Needed: 3,000 a year of a hollow screw that presses a ferrule onto the flat floor of a 1/4-28 UNF port, 6.4 to 8.5 mm deep, while turning freely on a 1.59 mm tube. From the floor the ferrule has a 5.1 mm head to 3.2 mm, a 3.3 mm neck to 3.9 mm and a cone narrowing to 2.58 mm at 5.6 mm, to be closed on the tube. A finger cap drives it and must slip at about 0.27 N m when tightening, never when loosening, and stay on; from its front its bore is 7.3 mm to 2.5 mm deep, 6.7 mm to 3.9 mm, then narrows to 5.4 mm at 8.0 mm; eight notches follow to 11.3 mm, 5.6 mm across crests, 6.94 mm across roots and 1.4 mm wide, one side square, one 22 degrees off the radius.

The slip has to come from something springy, so the screw's rear is slotted into two arms, each with a pawl. PEEK is strong and elastic enough for that, and moulding forms thread, arms and pawls in one shot. The halves part along the axis, and a single pin forms the bore.

The slot is 1.6 mm wide, fully round at its root, and opens by 4.5 degrees a side, so the arms thin towards their tips. Each pawl has a 60 degree ramp for tightening and a square face for loosening. It stands 0.4 to 0.6 mm into the notches, more at the rear, because a bent arm tilts. Its front face hooks 0.5 mm behind the cap's narrowest bore.

A 7.1 x 2.5 mm collar guides the cap with 0.1 mm of play a side and takes its push. In front, a seat of 17 degrees a side meets the slimmer ferrule cone at its tip, where it grips the tube. The bore starts at 1.8 mm and is drafted.

The model, in CadQuery:

```python
"""Screw: z = 0 at the front of its collar, level with the cap's front. +z runs to the port, whose floor is at FACE while the fitting is slack."""

from math import radians, sin, tan
import cadquery as cq

THREAD_D, THREAD_PITCH, THREAD_L = 6.35, 0.907, 8.3  # 1/4-28 UNF, for a flat-bottomed valve port
BAND_D, BAND_L = 6, 0.8  # plain, between thread and cap
NOSE_D, NOSE_L = 4.2, 1.2
SCREW_L = THREAD_L + NOSE_L
COLLAR_D, COLLAR_T = 7.1, 2.5  # the cap's journal, which also takes its push
GATE_FLAT = 0.2  # keeps the gate's stub below the journal
SCREW_BORE, SEAT_ANGLE, DRAFT = 1.8, 17, 0.5
SPRING_D, SPRING_HEEL, SLOT_ROOT, SLOT_ANGLE = 6.5, 1.4, 1.6, 4.5  # the slot leaves two spring arms
PAWL_R, PAWL_W, PAWL_LEAD_IN = 3.2, 0.7, 0.3
PAWL_RISE = 0.25  # crest and ramp grow so much to the rear: on the bent arm they bear along their length
RAMP = 60  # the pawl's flat ramp, on which the teeth ride; 90 would lie along the arm's travel
FILLET = 0.15  # rounds pawls and teeth
ARM_ROOT = -COLLAR_T - SLOT_ROOT / 2
CAP_D = 8.7
CAP_L = 11.3
CAP_BORE, POCKET_L, PLAY, END_PLAY = 5.4, 3.3, 0.1, 0.2
CREST_R = 2.8
ROOT_R = 3.47
SHOULDER = POCKET_L - CAP_L
PAWL_FRONT = SHOULDER - END_PLAY
FERRULE_T = 3.2
NECK_D, NECK_L = 3.3, 0.7
FERRULE_BORE = 1.6
CONE_L, CONE_ANGLE = 1.7, 12
BITE_D = 1.55
FERRULE_L = FERRULE_T + NECK_L + CONE_L
FACE = SCREW_L + NECK_L + FERRULE_T
TIGHT, SQUEEZE = 200, 45
SEATING = TIGHT / 360 * THREAD_PITCH


def slope(length, angle):
    return length * tan(radians(angle))


CONE_TIP_R = NECK_D / 2 - slope(CONE_L, CONE_ANGLE)
CLOSED = (FERRULE_BORE - BITE_D) / 2


def ratchet_outline(ramp, rise, play=0):
    """A pawl or, with play, its notch: a ramp that tightens and a square face that loosens."""
    square, foot = -PAWL_W / 2 - play, CREST_R - 1
    heel = PAWL_W / 2 + slope(PAWL_R - CREST_R, 90 - RAMP) + rise / sin(radians(RAMP)) + play
    return [(square, foot), *((heel + slope(CREST_R - y, 90 - ramp), y) for y in (foot, CAP_D / 2)), (square, CAP_D / 2)]


def screw_bore():
    """Room for the tube, and the seat that closes the ferrule's nose on it."""
    end, mouth_r = ARM_ROOT - 1.5, NECK_D / 2 + PLAY
    tip = FACE - FERRULE_L - SEATING + SQUEEZE / 360 * THREAD_PITCH  # where the seat is as wide as the ferrule's nose
    throat_r = SCREW_BORE / 2 + slope(tip - end, DRAFT)
    seat = [(r, tip + slope(r - CONE_TIP_R + CLOSED, 90 - SEAT_ANGLE)) for r in (throat_r, mouth_r)]
    return (
        cq.Workplane("XZ")
        .polyline([(0, end), (SCREW_BORE / 2, end), *seat, (mouth_r, SCREW_L), (0, SCREW_L)])
        .close()
        .revolve(360, (0, 0, 0), (0, 1, 0))
    )


def pawl_section(z, rise):
    outline = ratchet_outline(RAMP, rise)
    return (
        cq.Sketch()
        .polygon([*outline, outline[0]])
        .circle(PAWL_R + rise, mode="i")
        .vertices("not <Y")
        .fillet(FILLET)
        .moved(cq.Location((0, 0, z)))
    )


tip_r = CAP_BORE / 2 - PLAY

# a pawl; its front face holds the cap on
pawl = (
    cq.Workplane("XY")
    .placeSketch(pawl_section(PAWL_FRONT, 0), pawl_section(-CAP_L, PAWL_RISE))
    .loft(ruled=True)
)

# the pawls' lead-in
lead_in = (
    cq.Workplane("XZ")
    .polyline([(0, -CAP_L), (ROOT_R - PAWL_LEAD_IN, -CAP_L), (ROOT_R, PAWL_LEAD_IN - CAP_L), (ROOT_R, 0), (0, 0)])
    .close()
    .revolve(360, (0, 0, 0), (0, 1, 0))
)
pawls = pawl.union(pawl.rotate((0, 0, 0), (0, 0, 1), 180)).intersect(lead_in)

# arms, collar, thread and nose
body = (
    cq.Workplane("XZ")
    .polyline([
        (0, -CAP_L), (tip_r, -CAP_L), (tip_r, SHOULDER), (SPRING_D / 2, -COLLAR_T - SPRING_HEEL), (SPRING_D / 2, -COLLAR_T),
        (COLLAR_D / 2, -COLLAR_T), (COLLAR_D / 2, 0), (BAND_D / 2, 0), (BAND_D / 2, BAND_L),
        (THREAD_D / 2, BAND_L), (THREAD_D / 2, THREAD_L), (NOSE_D / 2, SCREW_L), (0, SCREW_L),
    ])
    .close()
    .revolve(360, (0, 0, 0), (0, 1, 0))
)

# gate flat
gate_flat = cq.Workplane("XY").box(COLLAR_D, 2 * GATE_FLAT, COLLAR_T).translate((0, COLLAR_D / 2, -COLLAR_T / 2))

# fully round at its root
slot_outline = (
    cq.Sketch()
    .trapezoid(SLOT_ROOT + 2 * slope(CAP_L, SLOT_ANGLE), CAP_L, 90 - SLOT_ANGLE)
    .vertices(">Y")
    .fillet(SLOT_ROOT / 2)
)
slot = (
    cq.Workplane("YZ", origin=(0, 0, -COLLAR_T - CAP_L / 2))
    .placeSketch(slot_outline)
    .extrude(COLLAR_D, both=True, taper=-DRAFT)
)

result = body.union(pawls).cut(gate_flat).cut(screw_bore()).cut(slot)
```
